A gripper's middle must stay open while a piston and a wedge move round it, and this tube keeps the passage apart from the compressed air, at up to 8 bar. Taking heights from the robot face, its foot floats in an 8.15 mm seat with an O-ring, between 2.3 and 7 mm; an 8.2 mm piston bore with an X-ring slides on it and reaches up to 23.8 mm; above that an 11.2 mm wedge bore moves 3.6 mm and reaches up to 32.4 mm. Three housing pockets, 5.1 mm wide and 120° apart, have flanks placed to ±0.02 mm and a floor at 32.7 mm, bear on flanks from 8.3 to 11.8 mm out and 2 mm high, and are covered at 35.2 mm by a plate with M2 screws 10 mm out and, in its underside round an 8.2 mm hole, a seat for the tube's rim, 10 mm in diameter and 0.6 mm deep. Customers' attachments need an M8 thread, 8 mm deep, over a 6 mm H7 bore, and are tightened to 20 N m. We make 600 a year.

The tightening torque shapes the top. Three lugs, 4.9 mm wide, lie in the pockets: 20 N m at 10 mm radius is about 670 N on each, and on 7 mm² of flank that is 95 MPa, which 7075-T6 bears. The plate's screws pass through 2.4 mm holes in the lugs, and 2.6 mm fillets join the lugs to a 14 mm collar.

Below the collar, an 11.1 mm head leaves 1.55 mm of wall round the M8 thread, 1.3 mm at its vent flat, and runs clear inside the wedge once the lugs have centred it. As cut, it has 0.05 mm of room on each side, but the lugs have 0.1 mm in their pockets; so the tube is turned clockwise, seen from above, until all three lugs bear, and only then are the plate's screws tightened. For this the lugs' flanks are placed to ±0.01 mm. The head starts at 24.2 mm, just above the piston's reach. There the tube drops to a 7.96 mm shank with about 1 mm of wall round the 6 mm bore, and the foot has a 20° lead-in for the seals.

The space between piston and head changes as the piston moves, so a flat 0.25 mm deep along the head vents it. The tube is turned, reamed and tapped, its lugs and flat are milled, and it is hard anodised for the sliding seal, with the bore and the thread plugged: a 25 µm layer would narrow the bore by about 25 µm, and H7 allows it only 12 µm.

The part in CadQuery (millimetres):

```python
"""Centre tube. The origin is at the foot, 2.5 mm above the robot face, from which the heights named _Z count."""

from math import hypot, radians, tan
import cadquery as cq

FLAT_ANGLES = (30, 150, 270)
EDGE, SMALL_EDGE = 0.3, 0.15
LEAD_W, LEAD_ANGLE = 0.35, 20  # lead-in for seals
LEAD_H = LEAD_W / tan(radians(LEAD_ANGLE))
FOOT_Z = 2.3
COVER_Z = 35.2
COVER_SCREW_R = 10
CENTRE_THREAD_D = 8  # M8 to ISO 261, for the user's attachments, which may be tightened to 20 N m
CENTRE_THREAD, CENTRE_D = 8, 6  # the thread's depth and the H7 bore under it
TUBE_SHANK_D, TUBE_HEAD_D, TUBE_HEAD_Z, TUBE_LIP_D, TUBE_LIP_H = 7.96, 11.1, 24.2, 9.8, 0.5
TUBE_Z = FOOT_Z + 0.2
TUBE_L = COVER_Z + TUBE_LIP_H - TUBE_Z
VENT_DEPTH, VENT_Z = 0.25, 32.6  # a flat along the tube's head vents the space over the piston, out at the top of the wedge's bore
COLLAR_D, LUG_R, LUG_W, LUG_T, LUG_FILLET, LUG_HOLE_D = 14, 12, 4.9, 2.5, 2.6, 2.4
LUG_Z = COVER_Z - LUG_T
LUG_POCKET_R = 13.4
PITCH = {1.6: 0.35, 2: 0.4, 2.5: 0.45, 3: 0.5, 4: 0.7, 5: 0.8, 8: 1.25}
DRILL_POINT = 140


def tap_drill(d):
    return round(d - PITCH[d] + 0.001, 1) if d > 3 else round(d - PITCH[d], 2)


def tap_drill_depth(d, thread):
    return round(thread + 1.6 * PITCH[d], 1)


def revolved(*corners):
    """A turned shape about z from its (radius, height) corners."""
    return cq.Workplane("XZ").polyline(corners).close().revolve(360, (0, 0, 0), (0, 1, 0))


def point_length(d):
    return d / 2 / tan(radians(DRILL_POINT / 2))


def tapped(d, thread):
    """A blind tapped hole down from z = 0."""
    core, depth = tap_drill(d), tap_drill_depth(d, thread)
    return revolved((0, 0), (d / 2, 0), (d / 2, -thread), (core / 2, -thread), (core / 2, -depth), (0, -depth - point_length(core)))


def lead_in(d, width=EDGE):
    """The 45 degree chamfer at the mouth of a hole, down from z = 0."""
    return revolved((0, 0), (d / 2 + width, 0), (d / 2 - width, -2 * width), (0, -2 * width))


shank, head, lip, neck, shoulder = TUBE_SHANK_D / 2, TUBE_HEAD_D / 2, TUBE_LIP_D / 2, TUBE_HEAD_Z - TUBE_Z, COVER_Z - TUBE_Z
tube = revolved((0, 0), (shank - LEAD_W, 0), (shank, LEAD_H), (shank, neck), (head - EDGE, neck), (head, neck + EDGE),
                (head, shoulder), (lip, shoulder), (lip, TUBE_L - SMALL_EDGE), (lip - SMALL_EDGE, TUBE_L), (0, TUBE_L))

collar = (
    cq.Workplane("XY")
    .circle(COLLAR_D / 2)
    .extrude(LUG_T)
    .polarArray(LUG_POCKET_R / 2, 0, 360, len(FLAT_ANGLES))
    .box(LUG_POCKET_R, LUG_W, LUG_T, centered=(True, True, False))
    .edges("|Z")
    .filter(lambda edge: hypot(edge.Center().x, edge.Center().y) < LUG_R)
    .fillet(LUG_FILLET)
    .rotate((0, 0, 0), (0, 0, 1), FLAT_ANGLES[0])
    .intersect(cq.Workplane("XY").circle(LUG_R).extrude(LUG_T))
)
lug_holes = (
    cq.Workplane("XY")
    .polarArray(COVER_SCREW_R, FLAT_ANGLES[0], 360, len(FLAT_ANGLES))
    .circle(LUG_HOLE_D / 2)
    .extrude(LUG_T)
)
tube = tube.union(collar.cut(lug_holes).translate((0, 0, LUG_Z - TUBE_Z)))

# Vent along the head
vent = (
    cq.Workplane("XY")
    .box(VENT_DEPTH, TUBE_HEAD_D, VENT_Z - TUBE_HEAD_Z, centered=(False, True, False))
    .translate((head - VENT_DEPTH, 0, neck))
)
tube = (
    tube.cut(vent)
    .cut(cq.Workplane("XY").circle(CENTRE_D / 2).extrude(TUBE_L))
    .cut(tapped(CENTRE_THREAD_D, CENTRE_THREAD).translate((0, 0, TUBE_L)))
    .cut(lead_in(CENTRE_THREAD_D, SMALL_EDGE).translate((0, 0, TUBE_L)))
)

result = tube
```
